A spring strut in a switch mechanism rocks through 35 degrees on a cross pin that spans two steel frame plates, and the pin must turn with the strut and keep it in its place along the axis. Measured from midway between the plates, their inner faces are at ±17.2, they are 2 thick and have 4.0 holes; the strut is a steel strip 1.5 thick with a 6.0 eye, centred at +6, and presses across the pin with up to 284 N. The joint is greased, nothing may stand out beyond the plates, and at four per switch 40,000 are needed a year.

At 40,000 a year a short stepped pin is best headed from wire, without chips. C10C forms cold and, being low in carbon, welds to the strut.

- **Shoulder:** the pin is 7 thick up to +5.25 and 5.9 beyond. The strut is threaded on from the thin side and stops on the shoulder, exactly in its plane, for welding.
- **Strength:** the nearer plate takes 284 x 24.2 / 36.4 = 189 N. Beside the strut the 5.9 section sees 189 x 12.2 / 20.2 = 114 MPa, which soft steel bears.
- **Journals:** 3.9 in the 4.0 holes. The pressure is 189 / (3.9 x 1.9) = 26 MPa, low enough for a greased joint that only rocks.
- **Length:** the thick part leaves 0.1 at each plate so that it can turn, and the ends stay 0.1 inside the plates' outer faces.

CAD program (FreeCAD, mm):

```python
"""Trunnion. Rocks between the frame plates; the spring guide is welded to its shoulder."""

import FreeCAD as App
import Part
from FreeCAD import Vector

PLAY = 0.1
FRAME_X = 17.2
FRAME_T = 2
FRAME_HOLE = 4
GUIDE_X = 6
GUIDE_T = 1.5
GUIDE_EYE = 6
TRUNNION_D = 7


def steps(start, *lands):
    """A stepped piece along x that begins at start and has lands of (diameter, end)."""
    pieces = []
    for d, end in lands:
        pieces.append(Part.makeCylinder(d / 2, end - start, Vector(start, 0, 0), Vector(1, 0, 0)))
        start = end
    return pieces[0].multiFuse(pieces[1:]).removeSplitter()


TRUNNION_END = FRAME_X + FRAME_T - PLAY
TRUNNION_STEPS = [(FRAME_HOLE - PLAY, PLAY - FRAME_X), (TRUNNION_D, GUIDE_X - GUIDE_T / 2), (GUIDE_EYE - PLAY, FRAME_X - PLAY), (FRAME_HOLE - PLAY, TRUNNION_END)]

trunnion = steps(-TRUNNION_END, *TRUNNION_STEPS)

result = trunnion
Part.show(result)
```
